Ten millimetres in front of an encoder board sits a brake with an electromagnet 92 mm across, which gives off stray field, heat and lining dust. A partition is needed between them. Datum: the plane of the board's front face, distances toward the brake.
- Mounting: three ribs in the cover end in this plane, each with an M3 thread on a 66 circle, at 30, 150 and 270 degrees. Their faces end at radius 38.
- Board: 46 across, with screw heads 2.1 high toward the brake.
- A rotating magnet holder, 12 across, comes through on the axis. Its magnet lies between 2.5 and 5.0.
- Brake's rear face at 10; leave it at least 2 mm of air.
- About 95 C. 12,000 a year.

To catch a magnetic field the partition must be soft steel, and to clear the board and its magnet it must be a dish. DC01 sheet of 0.76 is blanked, drawn in one stroke, trimmed and pierced, then zinc plated.

The dish is 53 wide inside, which clears the 46 mm board all round. It is 6.5 deep, so its floor lies 1.5 behind the magnet. Its outside reaches 7.3 and leaves the brake 2.7 of air. Radii of 2.5, about three times the sheet, let so shallow a cup draw in one stroke.

The flange is 75 across, just inside the ribs' faces, and has three holes of 3.4. The rounding under it ends at a radius of 29.8, so the M3 heads sit flat. The centre hole is 13.5: it gives the turning holder 0.75 all round and leaves little way for dust.

The part in CadQuery (millimetres):

```python
"""Magnetic shield. Keeps the brake's field, heat and dust from the sensor; z = 0 lies on the ribs of the cover."""

import math
import cadquery as cq

CLEARANCE = {2.5: 2.7, 3: 3.4, 4: 4.5, 5: 5.5}
HOLDER_NOSE_D = 12
BOARD_SCREW_ANGLE = 30
CUP = (53, 6.5, 0.76)  # magnetic shield, the wall between brake and encoder: bore, depth, sheet
CUP_RADII = (2.5, 2.5)  # bottom, flange
CUP_HOLE = HOLDER_NOSE_D + 1.5
CUP_FLANGE_D = 75
CUP_SCREW_CIRCLE = 66


def polar(radius, angle):
    return radius * math.cos(math.radians(angle)), radius * math.sin(math.radians(angle))


def ring_of(count, circle, first):
    return [polar(circle / 2, first + k * 360 / count) for k in range(count)]


CUP_SCREWS = ring_of(3, CUP_SCREW_CIRCLE, BOARD_SCREW_ANGLE)


def cup_section(flange_r):
    """Half section of the drawn cup: the inside from the axis to the rim, then the outside back."""
    (bore, depth, t), (bottom, flange) = CUP, CUP_RADII
    return (
        cq.Workplane("XZ")
        .moveTo(0, depth)
        .lineTo(bore / 2 - bottom, depth)
        .tangentArcPoint((bottom, -bottom))
        .lineTo(bore / 2, flange + t)
        .tangentArcPoint((flange + t, -(flange + t)))
        .lineTo(flange_r, 0)
        .lineTo(flange_r, t)
        .lineTo(bore / 2 + t + flange, t)
        .tangentArcPoint((-flange, flange))
        .lineTo(bore / 2 + t, depth - bottom)
        .tangentArcPoint((-(bottom + t), bottom + t))
        .lineTo(0, depth + t)
        .close()
    )


top = cq.Workplane("XY", origin=(0, 0, CUP[1] + CUP[2]))
cup = (
    cup_section(CUP_FLANGE_D / 2)
    .revolve(360, (0, 0), (0, 1))
    .copyWorkplane(top)
    .pushPoints(CUP_SCREWS)
    .hole(CLEARANCE[3])
    .copyWorkplane(top)
    .pushPoints([(0, 0)])
    .hole(CUP_HOLE)
)

result = cup
```
